Two identical rings go on a ball screw's 20 mm journal, one on each side of its pair of thrust bearings. I need 600 a year for 300 actuators.

The front ring fills the 7 mm between the screw's shoulder, 25 mm across, and the first inner ring. The rear one fills the 7 mm between the last inner ring and the lock nut, whose face is 28 mm across. The inner rings are 32 mm across at their ends, with 0.6 mm chamfers in the bore; the bearing seals start just outside them. The surrounding bores are 44 mm.

Each ring carries the lock nut's clamping force and, in one direction, the thrust: 13.6 kN, or 22 kN in a rare overrun. Tilted faces would bend the journal and spoil the bearings' preload.

What matters is two faces that are flat, parallel and stay so. The smallest contact is at the screw's shoulder: from about 21 to 25 mm across, some 140 mm², so an overrun's 22 kN makes 157 MPa before the nut's clamping is added. I therefore harden the C45 to 50 HRC, so that the edge of the shoulder doesn't sink in.

The ring is turned with stock left on, hardened, then ground all over; the grinding also removes any distortion from the quench. The outside is 28 mm. That matches the lock nut's face, covers more of the inner ring than the screw's shoulder does, and stays 2 mm inside the ring's edge, away from the seals.

The bore is 20.05 mm, so it slides over the journal and leaves the alignment to the faces. All edges have 0.5 mm chamfers. The same ring serves both places.

The part in build123d (millimetres):

```python
"""Bearing spacer."""

from build123d import *

EDGE = 0.5  # chamfer of edges, and lead-in
PLAY = 0.05  # added to the bore, so that it slides over the journal
BEARING_BORE = 20
SPACER_D, SPACER_L, SPACER_BORE = 28, 7, BEARING_BORE + PLAY


def half_section(points):
    """The sketch of a turned piece, from (diameter, z) corners."""
    with BuildSketch(Plane.XZ) as sketch:
        Polygon(*[(d / 2, z) for d, z in points], align=None)
    return sketch.sketch


def ring_section(bore, outside, z0, z1):
    return half_section([(bore, z0), (outside, z0), (outside, z1), (bore, z1)])


with BuildPart() as spacer:
    revolve(ring_section(SPACER_BORE, SPACER_D, 0, SPACER_L), Axis.Z)
    chamfer(spacer.edges().filter_by(GeomType.CIRCLE), EDGE)

result = spacer.part
```
